Join a gearmotor's output shaft to the shaft it drives, in a crawler that reverses all day. Both shafts are 6 mm and in line, held by one rigid block. Measured forward from the gearhead's face, the motor shaft ends at 11.5 mm and the driven shaft begins at 12 mm. Either may be drilled or flatted to suit.

The joint turns inside a 13 mm bore, free from 1.5 to 21 mm. There are 5 mm openings above and below for a tool, centred 6 and 16 mm from the gearhead's face. Torque peaks at 3.2 N m in both directions, at about 210 rpm. Play is not allowed, since it would hammer the gears at each reversal. The place is dry and closed. Two go into each machine, so 120 a year.

With the shafts already held in line, a flexible coupling would only add length and wind-up. A plain sleeve is enough, turned from 42CrMo4 and reamed to 6 mm.

A set screw on a flat works loose when the torque keeps reversing. I use a 2 mm coiled spring pin through each shaft instead, which fills its hole and leaves no play. The holes lie 4 mm from each end of the sleeve.

The sleeve is 12 mm across, so it clears the bore by 0.5 mm all round and has 3 mm walls. At 3.2 N m each wall carries 3.2 / 0.009 = 356 N on 2 x 3 mm, or 59 MPa. Its length of 18 mm fits the 19.5 mm available and covers at least 8 mm of each shaft.

CAD program (build123d, mm):

```python
"""Motor coupling."""

from functools import cache
from build123d import *

COUPLING_D = 12
COUPLING_L = 18
COUPLING_PINS = (4, 14)
COUPLING_PIN_D = 2
DOWN = (Align.CENTER, Align.CENTER, Align.MAX)
X = Vector(1, 0, 0)
Z = Vector(0, 0, 1)
CUT = Mode.SUBTRACT


def at(x, y, z, way=Z, x_dir=None):
    """A place whose z points along way."""
    return Location(Plane((x, y, z), x_dir=x_dir, z_dir=way))


def drilled(places, d, deep):
    with Locations(*places):
        Cylinder(d / 2, deep, align=DOWN, mode=CUT)


def rounded(points, r=0):
    """A polygon; a third number at a point is the radius there."""
    with BuildSketch() as s:
        with BuildLine():
            Polyline(*[p[:2] for p in points], close=True)
        make_face()
        for p in points:
            if radius := p[2] if len(p) > 2 else r:
                fillet(s.vertices().sort_by_distance((p[0], p[1], 0))[0], radius)
    face = s.sketch.face()
    return face if face.normal_at().Z > 0 else -face


def turned(start, outside, inside=(), edge=0.3):
    """A turned body along z from start. outside and inside list (diameter, z at which it ends); outer corners are chamfered."""
    def steps(rows):
        return [(d / 2, z) for (d, end), before in zip(rows, [start] + [z for _, z in rows]) for z in (before, end)]
    corners = [Vector(p) for p in steps(outside) + steps(list(inside) or [(0, outside[-1][1])])[::-1]]
    points = []
    for a, b, c in zip(corners[-1:] + corners, corners, corners[1:] + corners[:1]):
        if edge and b.X > 0 and (b - a).cross(c - b).Z > 0 and min((b - a).length, (c - b).length) > 2.6 * edge:
            points += [b + (a - b).normalized() * edge, b + (c - b).normalized() * edge]
        else:
            points.append(b)
    revolve(Plane.XZ * rounded([(p.X, p.Y) for p in points]), Axis.Z)


@cache
def make_motor_coupling():
    """A reamed sleeve; a coiled spring pin through each shaft carries the torque without play.

    z = 0 is the end on the driven shaft, 20 mm forward of the gearhead's face; z runs back toward that face.
    """
    with BuildPart() as p:
        turned(0, [(COUPLING_D, COUPLING_L)], [(6, COUPLING_L)])
        drilled([at(COUPLING_D / 2, 0, z, X) for z in COUPLING_PINS], COUPLING_PIN_D, COUPLING_D)
    return p.part


result = make_motor_coupling()
```
